Between a motor's shaft and its magnets sits a carrier, which also closes the magnets' field. Datum: the shaft's collar, 19 mm across; distances in mm rearward.
- Shaft seat: 17 u6, from 0 to 15.8; a grinding relief takes up the first 0.8.
- Magnets: two eight-pole rings, 35 outside, 29 inside, 7.5 long, to lie from 0.8 to 15.8.
- They are bonded with elastic adhesive, 0.1 mm thick all round, because they hardly grow with heat.
- Torque 1.91 N·m, up to 5000 rpm, −20 to 110 °C.
- The rotor is balanced by adding putty, which needs a place at the rear.
- Low inertia is welcome.
- 20,000 a year.

The core has to be magnetic, round and true to its bore. That is a turned part, and 11SMnPb30 cuts quickly and carries the field well enough. Bore and outside are finished in one chucking.

The outside is 28.8 mm, which gives the adhesive its 0.1 mm. A lip 31 mm across and 0.8 mm thick at the front stops the first ring in the right place.

The bore is 17 H7, pressed on the shaft. It grips over only 6.7 mm, but that is ample: at the loosest fit, 0.015 mm, the pressure is about 60 N/mm², and with friction of 0.1 it holds about 18 N·m.

So the rear 8 mm can be opened to 21 mm. This lightens the core, takes the balancing putty, and still leaves a 3.9 mm wall behind the magnets for their field. Chamfers lead the shaft and the rings on.

The part in CadQuery (millimetres):

```python
"""Rotor core."""

import cadquery as cq

LEAD = 0.4  # lead-in chamfers
SEAM = 0.3  # chamfers on the edges of the bore and of its recess
SHEET = 0.5
SHEETS = 30
STACK = SHEET * SHEETS
CORE_SEAT_D = 17
MAGNET_ID = 29
GLUE_GAP = 0.2  # on the diameter
CORE_LIP_D, CORE_LIP = 31, 0.8
CORE_RECESS_D, CORE_RECESS = 21, 8  # lightens the core, and takes the balancing putty


def section(points):
    """Half a section through (r, z) points, to revolve."""
    return cq.Workplane("XZ").polyline(points).close()


CORE_L = CORE_LIP + STACK
CORE_OUTSIDE = [((MAGNET_ID - GLUE_GAP) / 2 - LEAD, CORE_L), ((MAGNET_ID - GLUE_GAP) / 2, CORE_L - LEAD), ((MAGNET_ID - GLUE_GAP) / 2, CORE_LIP), (CORE_LIP_D / 2, CORE_LIP), (CORE_LIP_D / 2, 0)]
CORE_BORE = [(CORE_RECESS_D / 2 + SEAM, CORE_L), (CORE_RECESS_D / 2, CORE_L - SEAM), (CORE_RECESS_D / 2, CORE_L - CORE_RECESS), (CORE_SEAT_D / 2 + SEAM, CORE_L - CORE_RECESS),
             (CORE_SEAT_D / 2, CORE_L - CORE_RECESS - SEAM), (CORE_SEAT_D / 2, SEAM), (CORE_SEAT_D / 2 + SEAM, 0)]

core = section(CORE_OUTSIDE + CORE_BORE[::-1]).revolve(360, (0, 0, 0), (0, 1, 0))

result = core
```
